- Holds a camera behind a flat window and hides the inside of the housing from view.
- Datum: the housing's seat face, on the axis; forward is toward the window.
- Housing: a 50.4 mm opening runs forward from the seat. Behind it the bore is 79 mm. Three M3 threads in the seat, evenly spaced on a 60 mm circle, one of them in line with the camera's two screws.
- Window: inner face 11 mm forward; it must not be touched.
- Camera board: 34 x 30, front face 6 mm aft, two screws 28 apart on the centre line.
- Lens barrel: 14 dia, its rim 9.8 forward and its crown 10.4. It sees 152°.
- Dry air, no load beyond an 18 g camera and handling shocks.
- 1,500 a year.

A light, dark, thin-walled cup with pillars suits a moulding; black ABS is enough in dry air.

The cup enters the opening with 0.3 mm to spare, and its 1.8 mm face lies 9.8 forward, level with the lens's rim. A hole of 14.4 mm leaves 0.2 round the barrel, so almost nothing behind shows. The face is bare round the lens and stays 1.2 mm from the glass. Light from the edge of the view, at 76°, aims at the lens's entrance pupil, behind the crown. The barrel's own rim, 12 mm across inside, lets it pass if the pupil lies up to 2.1 mm back; the hole's edge allows 2.4, so the face shades nothing that the rim lets through. A ring 0.8 high round the lens would shade the view if the pupil lay over 1.6 mm back.

Two pillars run back from the face to the camera board and are cored for 2.2 mm self-tapping screws. A flange, 68 across and 2 thick, lies on the seat with three 3.3 mm holes. The skirt tapers toward the window, as the mould needs.

The part in CadQuery (millimetres):

```python
"""Camera carrier. Holds the camera behind the window and masks the housing's inside. The housing's seat face is at z = -158, and forward is -z."""

from math import radians, tan
import cadquery as cq

DRAFT = 0.6  # degrees
WINDOW_Y = -174
WINDOW_T = 5
APERTURE_R = 25.2
CARRIER_Y = -158
CARRIER_PCR = 30

CAMERA_SCREW, CAMERA_BOARD = 14, -152
CAMERA_SCREWS = [(CAMERA_SCREW, 0), (-CAMERA_SCREW, 0)]

face, r = WINDOW_Y + WINDOW_T + 1.2, APERTURE_R - 0.3

# A half section turned about z.
carrier = (
    cq.Workplane("XZ")
    .polyline([
        (7.2, face),
        (r - 0.2, face),
        (r, CARRIER_Y),
        (34, CARRIER_Y),
        (34, CARRIER_Y + 2),
        (r - 1.8, CARRIER_Y + 2),
        (r - 2, face + 1.8),
        (7.2, face + 1.8),
    ])
    .close()
    .revolve(360, (0, 0, 0), (0, 1, 0))
)

# Drafted camera bosses, of radius 2.3 at the board.
boss_length = CAMERA_BOARD - face - 1
bosses = (
    cq.Workplane("XY", origin=(0, 0, face + 1))
    .pushPoints(CAMERA_SCREWS)
    .circle(2.3 + boss_length * tan(radians(DRAFT)))
    .extrude(boss_length, taper=DRAFT)
)

# Drafted screw holes, wider towards the top.
camera_holes = (
    cq.Workplane("XY", origin=(0, 0, CAMERA_BOARD - 6))
    .pushPoints(CAMERA_SCREWS)
    .circle(0.85)
    .extrude(7, taper=-DRAFT)
)
carrier_holes = (
    cq.Workplane("XY", origin=(0, 0, CARRIER_Y - 1))
    .polarArray(CARRIER_PCR, 0, 360, 3)
    .circle(1.65)
    .extrude(4, taper=-DRAFT)
)

result = carrier.union(bosses).cut(camera_holes).cut(carrier_holes)
```
